- Grips the inside of a rail when a lever is closed, to hold a camera slider's end cap on it.
- The rail's bore is 22 mm.
- The sleeve sits on two lands, both 16.5 mm across, between two flanges of 21.76 mm. Closed, a gap of 1.2 mm is left between the lands.
- From the fixed flange as datum, the moving flange stands at 12 mm when closed. It backs off by about 1.2 mm when open.
- Closed, the flanges press together with 260 N. The sleeve must then resist 150 N along the rail.
- Open, it must keep the cap from dropping off, yet slide with no more than 40 N.
- It must stay on its lands when the cap is off the rail.
- Outdoor use; 20,000 a year.

Rubber changes shape but hardly changes volume, so the sleeve is sized by volume. Closed, its room is the ring between 16.5 and 22 mm, 12 mm long: 166 mm² × 12 = 2,000 mm³. A sleeve of 21.25 mm outside and 16.2 mm bore, 13.5 mm long, has 148 mm² × 13.5 = 2,000 mm³. It therefore fills its room and presses on the rail along its whole length. The ridge adds 29 mm³, which allows for rubber that bulges about 0.5 mm deep into the gap between the lands.

Open, the body clears the bore. Only a low ridge at mid-length, 1.5 mm wide and 22.05 mm across, touches the rail. It gives the light drag that keeps a loose cap on; the sliding force is to be tested.

The bore is 0.3 mm smaller than the lands, so the sleeve stays on them by its own stretch.

EPDM suits outdoor use. The sleeve is pressed in a mould that parts at the crest of the ridge, which leaves the ends clean for the flanges.

The model, in CadQuery:

```python
"""Plug sleeve. Drawn as moulded, before the flanges shorten it and swell it in the rail. One end lies on z = 0; it fits either way round."""

import cadquery as cq

SLEEVE_D = 21.25
SLEEVE_BORE = 16.2
SLEEVE_RIDGE_D = 22.05
SLEEVE_RIDGE_W = 1.5
SLEEVE_LENGTH = 13.5

r, middle = SLEEVE_D / 2, SLEEVE_LENGTH / 2
result = (
    cq.Workplane("XZ")
    .moveTo(SLEEVE_BORE / 2, 0)
    .lineTo(r, 0)
    .lineTo(r, middle - SLEEVE_RIDGE_W / 2)
    # the ridge keeps the cap on the rail while the lever is open, lightly enough for one hand to draw it off
    .threePointArc((SLEEVE_RIDGE_D / 2, middle), (r, middle + SLEEVE_RIDGE_W / 2))
    .lineTo(r, SLEEVE_LENGTH)
    .lineTo(SLEEVE_BORE / 2, SLEEVE_LENGTH)
    .close()
    .revolve(360, (0, 0, 0), (0, 1, 0))
)
```
